We need the plate that a wearer's left shoe stands on in a leg exoskeleton. It passes the ankle's moment to the floor. Datum: the floor under the ankle axis, x toward the leg, y forward, z up.

- A 1.5 mm rubber pad lies underneath.
- The ankle upright has a flat face at x 13.5, from y -21 to 21. Two 6 mm dowels at y ±14, z 25 locate it. M5 screws sit at y ±12, z 34 and M4 screws at y ±12, z 16.
- A cover screw, M3, passes at y 33, z 17.
- The shoe is up to 90 mm wide, centred on x 74.5. Its outer strap post ends at x 130 and takes an M4 screw at y -12, z 16.

At rest 440 N falls up to 80 mm behind the ankle. For strength, take 60 N m about the ankle axis with it. Shoes bring in grit and water. 200 a year.

The load falls up to 80 mm behind the ankle, so the plate runs from y -88 to 42. It is 3 mm stainless 420, cut by laser, bent up into a lug on each side and then hardened: it has to be thin under a shoe, stiff and slow to rust. Powder coat covers it, but not the dowel bores: they are reamed through lug and upright together after hardening and coating, with the screws in, and the dowels' retaining compound seals them.

The dowels are 28 mm apart, so the worse one carries 60 / 0.028 + 440 / 2 = 2.4 kN. On 6 x 2.7 mm of lug that is 146 MPa. Their bores are 6.03 mm, and the screw holes have clearance, so the screws take no moment.

The inner lug is longer than the upright. It reaches the plate's front edge and runs back to y -52 as a low rib, because the moment has to spread into the flat there. The outer lug only holds a strap post and stops at z 26. A 48 mm wide window saves weight in the middle, where the plate carries little.

CAD program (CadQuery, mm):

```python
"""Left sole plate. It is drawn as the right one, with x toward the leg, and mirrored at the end: in the result the leg lies toward -x."""

from math import sqrt
import cadquery as cq

CLEARANCE = {3: 3.4, 4: 4.5, 5: 5.5}  # ISO 273, medium
POST_THREAD = 4
PIN_SLIP = 6.03  # the dowels slip in with retaining compound, which seals their bores and leaves no hoop stress round them
LEAD_IN = 0.3
SOLE_T, PLATE_T, PLATE_BEND_R = 1.5, 3, 4.5
PLATE_Y = (-88, 42)
PLATE_WINDOW = (48, -28, -10, 87)  # width, y of its two centres, x; it saves weight where the plate carries little
INNER_LUG_X, INNER_LUG_Y, INNER_LUG_TOP = 13.5, (-52, PLATE_Y[1]), 41
LUG_REAR, LUG_RIB_Z = -24, (20, 12)  # behind the upright the lug runs on as a low rib
OUTER_LUG_X, OUTER_LUG_Y, OUTER_LUG_TOP = 130, (-38, 18), 26
PLATE_HEEL = [(31, INNER_LUG_Y[0], 15), (51, PLATE_Y[0], 38), (122, PLATE_Y[0], 46), (122, OUTER_LUG_Y[0], 3)]  # x, y, radius: both lugs blend into the heel
PLATE_TOE = [(118, OUTER_LUG_Y[1], 12), (78, PLATE_Y[1], 40)]
LUG_Z = SOLE_T + PLATE_T + PLATE_BEND_R
PLATE_SCREWS, LUG_SCREW = [(12, 34), (-12, 34)], (12, 16)
LUG_PINS = [(14, 25), (-14, 25)]
STRAP_POST = (-12, 16)
HINGE_L = 42
FOOT_BACK_X = 20.5
FOOT_SEAM_X = 6.5
FOOT_SCREWS = [(FOOT_BACK_X, INNER_LUG_X, (33, 17)), (9, FOOT_SEAM_X, (-32, 27))]  # x of the head, x of the insert, (y, z)


def outline(corners):
    """A polygon through corners (u, v) or (u, v, radius)."""
    points = [corner[:2] for corner in corners]
    sketch = cq.Sketch().polygon([*points, points[0]])
    for u, v, *radius in corners:
        if radius:
            sketch = sketch.reset().vertices(cq.selectors.NearestToPointSelector((u, v, 0))).fillet(radius[0])
    return sketch.reset()


def sole_outline():
    """The flat between the two bends."""
    inner, outer = INNER_LUG_X + PLATE_T + PLATE_BEND_R, OUTER_LUG_X - PLATE_BEND_R
    width, v0, v1, u = PLATE_WINDOW
    flat = outline([(inner, INNER_LUG_Y[0]), *PLATE_HEEL, *[(outer, y) for y in OUTER_LUG_Y], *PLATE_TOE, (inner, INNER_LUG_Y[1])])
    return flat.push([(u, (v0 + v1) / 2)]).slot(v1 - v0, width, angle=90, mode="s").reset()


def inner_lug_outline():
    """It runs forward to the plate's edge and back beside the heel: there the moment of the ankle's stop meets the floor and the shoe."""
    end, front = INNER_LUG_Y
    rib = [(LUG_REAR, LUG_RIB_Z[0], 8), (end, LUG_RIB_Z[1], 3)]
    return outline([(end, LUG_Z), (front, LUG_Z), (front, 21, 10), (HINGE_L / 2, INNER_LUG_TOP, 4), (LUG_REAR, INNER_LUG_TOP, 4), *rib])


INNER_LUG_HOLES = [*[(CLEARANCE[5], point) for point in PLATE_SCREWS], *[(CLEARANCE[POST_THREAD], point) for point in (STRAP_POST, LUG_SCREW)], (CLEARANCE[3], FOOT_SCREWS[0][2])]


def outer_lug_outline():
    y0, y1 = OUTER_LUG_Y
    return outline([(y0, LUG_Z), (y1, LUG_Z), (y1, 14, 4), (-2, OUTER_LUG_TOP, 10), (y0 + 8, OUTER_LUG_TOP, 6), (y0, 14, 4)])


def lug(sketch, x, holes):
    """A side view (y, z) made into a lug from x on, with holes (diameter, (y, z))."""
    for d, point in holes:
        sketch = sketch.push([point]).circle(d / 2, mode="s").reset()
    return cq.Workplane("YZ", origin=(x, 0, 0)).placeSketch(sketch).extrude(PLATE_T)


def bend(x, way, y0, y1):
    """The quarter bend from the flat's edge at x up to a lug, which lies toward +x or -x."""
    r0, r1 = PLATE_BEND_R, PLATE_BEND_R + PLATE_T
    m0, m1 = r0 * sqrt(0.5), r1 * sqrt(0.5)
    return (
        cq.Workplane("XZ", origin=(0, y1, 0))
        .moveTo(x + way * r1, LUG_Z)
        .threePointArc((x + way * m1, LUG_Z - m1), (x, LUG_Z - r1))
        .lineTo(x, LUG_Z - r0)
        .threePointArc((x + way * m0, LUG_Z - m0), (x + way * r0, LUG_Z))
        .close()
        .extrude(y1 - y0)
    )


def make_right_sole_plate():
    plate = (
        cq.Workplane("XY", origin=(0, 0, SOLE_T))
        .placeSketch(sole_outline())
        .extrude(PLATE_T)
        .union(bend(INNER_LUG_X + PLATE_T + PLATE_BEND_R, -1, *INNER_LUG_Y))
        .union(bend(OUTER_LUG_X - PLATE_BEND_R, 1, *OUTER_LUG_Y))
        .union(lug(inner_lug_outline(), INNER_LUG_X, INNER_LUG_HOLES))
        .union(lug(outer_lug_outline(), OUTER_LUG_X, [(CLEARANCE[POST_THREAD], STRAP_POST)]))
    )
    # the pins' bores, with a lead-in, start on the face toward the leg
    leg_face = cq.Plane(origin=(INNER_LUG_X, 0, 0), xDir=(0, -1, 0), normal=(-1, 0, 0))
    return (
        plate.copyWorkplane(cq.Workplane(leg_face))
        .pushPoints([(-y, z) for y, z in LUG_PINS])
        .cskHole(PIN_SLIP, PIN_SLIP + 2 * LEAD_IN, 90, depth=PLATE_T)
    )


piece = make_right_sole_plate()

result = piece.mirror("YZ")
```
